Two air cylinders lie side by side on a plate, 45 mm between axes, 22.2 mm up. Each has a pivot pin pressed through its tail. This part supports the inner ends of both pins against 20 N hose tugs; the noses take the thrust.

- Pins: 6.35 mm diameter, in line with each other across the cylinders, in tangs 9.5 mm wide. They reach 7.9 mm from each cylinder's axis.
- Each cylinder must swing in and out sideways by itself, its pin entering this part endways.
- One M5 thread is available in the plate, midway between the axes and directly below the line of the pins.
- A clamp strap up to 7.5 mm high lies on the plate from 9.8 mm behind the pins, within 14 mm of the middle.
- The cylinder bodies begin 8.7 mm ahead of the pins.
- Needed: 5 a year, in coolant mist, without press tools.

One screw and two pins suggest a single U: two upright cheeks on a common web, with the screw in the web's middle. The U is 34.7 mm wide outside, which puts each cheek 0.4 mm from its tang and lets the pin enter by 2.8 mm as the tail swings in.

It is laser cut from 3 mm S235, bent twice and zinc plated. The 7 mm holes give the 6.35 mm pins 0.65 mm of play, so errors of two bends do not strain the cylinders.

The strap sets the rear. The web stops 8.5 mm behind the pins, 1.3 mm short of the strap, and the cheeks behind that line are notched 9 mm up from the plate, above the strap's top. The notch's inner corners have a 2 mm radius. At the front the edges stop 7 mm ahead of the pins, 1.7 mm from the bodies.

CAD program (CadQuery, mm):

```python
"""Centre pivot bracket. The inner cheeks of both cylinders, on one web."""

import math
import cadquery as cq

M5_CLEAR = 5.5
AXIS_Y, AXIS_H = 22.5, 22.2
TANG_W = 9.5
SHEET, BEND_R = 3, 3
CORNER_R = 2
CHEEK_R, CHEEK_BACK, CHEEK_SIDE_H, PIN_HOLE_D = 7, 20.3, 6.5, 7
CHEEK_GAP = TANG_W / 2 + 0.4
WEB_BACK, WEB_NOTCH_H = 8.5, 9  # the centre bracket's web stops short of the strap
CENTRE_W = 2 * (AXIS_Y - CHEEK_GAP)


def crown_tangent(radius, x, side_h):
    """Where a line from the top of a straight side touches a crown about the pins' axis."""
    dz = side_h - AXIS_H
    angle = math.atan2(dz, x) + math.copysign(math.acos(radius / math.hypot(x, dz)), x)
    return radius * math.cos(angle), AXIS_H + radius * math.sin(angle)


# the cheeks' outline across the full width, with the outside of the bends
bracket = (
    cq.Workplane("XZ")
    .moveTo(-CHEEK_R, AXIS_H)
    .lineTo(-CHEEK_R, 0)
    .lineTo(CHEEK_BACK, 0)
    .lineTo(CHEEK_BACK, CHEEK_SIDE_H)
    .lineTo(*crown_tangent(CHEEK_R, CHEEK_BACK, CHEEK_SIDE_H))
    .threePointArc((0, AXIS_H + CHEEK_R), (-CHEEK_R, AXIS_H))
    .close()
    .extrude(CENTRE_W / 2, both=True)
    .edges("|X and <Z")
    .fillet(BEND_R + SHEET)
)

# the space between the cheeks, with the inside of the bends
inside = (
    cq.Workplane("XY")
    .box(3 * CHEEK_BACK, CENTRE_W - 2 * SHEET, AXIS_H + CHEEK_R, centered=(True, True, False))
    .edges("|X and <Z")
    .fillet(BEND_R)
    .translate((0, 0, SHEET))
)

notch = (
    cq.Workplane("XZ", origin=(WEB_BACK, 0, -WEB_NOTCH_H))
    .rect(CHEEK_BACK, 2 * WEB_NOTCH_H, centered=False)
    .extrude(CENTRE_W, both=True)
    .edges("|Y")
    .fillet(CORNER_R)
)

pin_holes = (
    cq.Workplane("XZ", origin=(0, 0, AXIS_H))
    .circle(PIN_HOLE_D / 2)
    .extrude(CENTRE_W, both=True)
)
screw_hole = cq.Workplane("XY").circle(M5_CLEAR / 2).extrude(SHEET, both=True)

result = bracket.cut(inside).cut(notch).cut(pin_holes).cut(screw_hole)
```
